Please design the plate under a walking robot's left foot. Datum: straight below the ankle, on the plate's underside; x outward, y rear.

Two ankle brackets stand on its top face. Each has a foot 28 mm wide and 2.5 mm thick, tapped through for four M2.5 x 6 screws from below: x ±9, at y -19.5 and -11.5 in front, 55 and 63 behind. The screw tips should end flush with the top of those feet.

Four turf cleats, 11 mm across with an M3 thread in the top, sit underneath at x -21.5 and 46.5, y ±82.5. Their screws come from above.

The whole robot, 44 N, may stand on the two front cleats. Every gram here is swung at each step. The other foot is near, so stay outside x -35. Expect grass fibres, grit and kicks. Four a year.

Light and stiff in bending points to a ribbed plate. It is 6061, 4 mm thick, with the pockets milled underneath so that the top stays smooth and flat for the brackets.

The outline, 79 x 176 mm, follows the cleats' outer edges. Solid, it would weigh 150 g. Six pockets 2.8 mm deep take out about half and leave a 1.2 mm skin, a 3.5 mm rim, a 3 mm spine, and full thickness at the cleats and bracket screws.

On the front cleats the worst section lies just ahead of the front bracket's pad. 44 N x 59 mm = 2600 N mm, which gives about 66 MPa at the bottom of the ribs. That leaves a factor of four for hard steps.

The bracket screws sit in 0.5 mm spot faces: 3.5 mm of plate plus 2.5 mm of bracket uses up their 6 mm exactly. The cleat screws are countersunk into the top.

CAD program (build123d, mm):

```python
"""Left sole."""

from collections import namedtuple
from functools import cache
from build123d import *

Servo = namedtuple("Servo", "width length nose cap lug core row stations tail_row tail_station horn circle screw boss")
MEDIUM = Servo(width=40.2, length=61.1, nose=13, cap=20.5, lug=17, core=14.4, row=17.3, stations=(4, -18, -40), tail_row=11, tail_station=-45.3, horn=28, circle=22, screw=2.5, boss=10)
HORN_T = 3
HORN_GAP = 0.5
FACE_M = MEDIUM.cap + HORN_GAP + HORN_T
CLEAR_25 = 2.7
CLEAR_3 = 3.4
SINK_D = 6.72
ROLL_Y = 47
INSERT_FRONT = 24
CHEEK_FRONT, CHEEK_REAR = -(INSERT_FRONT + HORN_GAP + HORN_T), ROLL_Y + FACE_M
SOLE_L, SOLE_W, SOLE_T, SOLE_OUT = 176, 79, 4, 12.5  # the sole lies outward of the ankle
CLEAT_D = 11
SOLE_SKIN, SOLE_RIM, SOLE_RIB, SOLE_CORNER, POCKET_R = 1.2, 3.5, 3, 12, 3.5  # pockets in the underside
SPOT_D, SPOT_DEPTH = 5.5, 0.5  # under the sole, so that its screws end flush with the top of the ankle brackets' feet
ANKLE_ROWS = (8, 16)
ANKLE_SCREWS = [(x, y) for x in (-9, 9) for y in ANKLE_ROWS]
CUT = Mode.SUBTRACT
DOWN = (Align.CENTER, Align.CENTER, Align.MAX)


def corners(size, at=(0, 0)):
    return [(at[0] + i * size[0] / 2, at[1] + j * size[1] / 2) for i in (-1, 1) for j in (-1, 1)]


def holes(points, d):
    with Locations(*points):
        Circle(d / 2, mode=CUT)


def rounded(points, r):
    with BuildSketch() as shape:
        area = sum(a[0] * b[1] - a[1] * b[0] for a, b in zip(points, points[1:] + points[:1]))
        Polygon(*(points if area > 0 else points[::-1]), align=None)
        if r:
            fillet(shape.vertices(), r)
    return shape.sketch


def drill(plane, points, d, depth, mode=CUT):
    """Round holes (or bosses) that go from the plane into what lies behind it."""
    with Locations(*[plane.location * Pos(x, y) for x, y in points]):
        Cylinder(d / 2, depth, align=DOWN, mode=mode)


CLEATS = corners((SOLE_W - CLEAT_D, SOLE_L - CLEAT_D), (SOLE_OUT, 0))
SOLE_SCREWS = [(x, CHEEK_FRONT + y) for x, y in ANKLE_SCREWS] + [(x, CHEEK_REAR - y) for x, y in ANKLE_SCREWS]


def sole_pockets():
    """Two rows of pockets, which leave a rim, a spine, and pads for the ankle brackets and the cleats."""
    end, side, cut = SOLE_L / 2 - SOLE_RIM, SOLE_W / 2 - SOLE_RIM, SOLE_CORNER
    pads, pockets = (CHEEK_FRONT + sum(ANKLE_ROWS) / 2, CHEEK_REAR - sum(ANKLE_ROWS) / 2), []
    for s, bar in ((-1, 2 * ANKLE_ROWS[0]), (1, SOLE_RIB + 2)):
        spine, rim = SOLE_OUT + s * SOLE_RIB / 2, SOLE_OUT + s * side
        for k, y in ((-1, pads[0] - bar / 2), (1, pads[1] + bar / 2)):
            pockets.append([(spine, y), (rim, y), (rim, k * (end - cut)), (rim - s * cut, k * end), (spine, k * end)])
        pockets.append([(spine, pads[0] + bar / 2), (rim, pads[0] + bar / 2), (rim, pads[1] - bar / 2), (spine, pads[1] - bar / 2)])
    return [rounded(pocket, POCKET_R) for pocket in pockets]


@cache
def make_left_sole():
    with BuildPart() as part:
        with BuildSketch():
            with Locations((SOLE_OUT, 0)):
                RectangleRounded(SOLE_W, SOLE_L, CLEAT_D / 2)
            holes(SOLE_SCREWS, CLEAR_25)
        extrude(amount=SOLE_T)
        for pocket in sole_pockets():
            extrude(pocket, SOLE_T - SOLE_SKIN, mode=CUT)
        drill(Plane.XY.offset(SPOT_DEPTH), SOLE_SCREWS, SPOT_D, SPOT_DEPTH)
        with Locations(*[(x, y, SOLE_T) for x, y in CLEATS]):
            CounterSinkHole(CLEAR_3 / 2, SINK_D / 2, counter_sink_angle=90)  # ISO 10642 M3
    return part.part


result = make_left_sole()
```
